A robot's torch cable is held clear of the forearm by a short mast. This part is the upright between a collar on the forearm and the cable's holder.

- Collar: has a blind hole 29 mm deep, drilled to suit this part, up to Ø12. A hand screw presses on the part from the side, so it can be turned and taken out.
- Holder: has an M6 thread 9.5 mm deep in its flat underside. The cable's centre lies 30 mm above that underside.
- The cable's centre must be 150 mm from the bottom of the collar's hole.
- Load: 100 N at the cable, in any direction, as the forearm tilts.
- Spatter, dust and damp. 400 a year.

The worst load is 100 N across the rod. The cable is 121 mm above the collar, which gives 12.1 N m where the rod leaves it. At Ø10 that is 123 MPa; at Ø8 it would be 241 MPa, about the yield point of 303. So the rod is Ø10, bright stainless bar that needs no coating and stands the hand screw's marks.

The plain length is 120 mm, which puts the cable's centre at 150. There the bar is turned down for an M6 thread, 6 mm long, with a 2 mm relief of Ø4.5 so that the thread runs out clear of the shoulder.

The holder draws down on that shoulder, whose face is Ø8.8 inside its chamfer. The shoulder, not the thin neck alone, then takes the bending from the cable. Both ends are chamfered for easy entry.

The part in CadQuery (millimetres):

```python
"""Mast rod."""

import cadquery as cq

ROD_EDGE = 0.6  # chamfer of this rod's ends
ROD_D = 10
ROD_L = 120
ROD_THREAD = 8
NECK_D = 4.5
THREAD_D = 6
THREAD_EDGE = 0.3  # chamfer where the thread meets the neck

ROD_TOP = ROD_L + ROD_THREAD

# r, z points in the XZ plane
ROD_SECTION = [
    (0, 0),
    (ROD_D / 2 - ROD_EDGE, 0),
    (ROD_D / 2, ROD_EDGE),
    (ROD_D / 2, ROD_L - ROD_EDGE),
    (ROD_D / 2 - ROD_EDGE, ROD_L),
    (NECK_D / 2, ROD_L),
    (NECK_D / 2, ROD_L + 2),
    (THREAD_D / 2 - THREAD_EDGE, ROD_L + 2),
    (THREAD_D / 2, ROD_L + 2 + THREAD_EDGE),
    (THREAD_D / 2, ROD_TOP - ROD_EDGE),
    (THREAD_D / 2 - ROD_EDGE, ROD_TOP),
    (0, ROD_TOP),
]

result = cq.Workplane("XZ").polyline(ROD_SECTION).close().revolve(360, (0, 0, 0), (0, 1, 0))
```
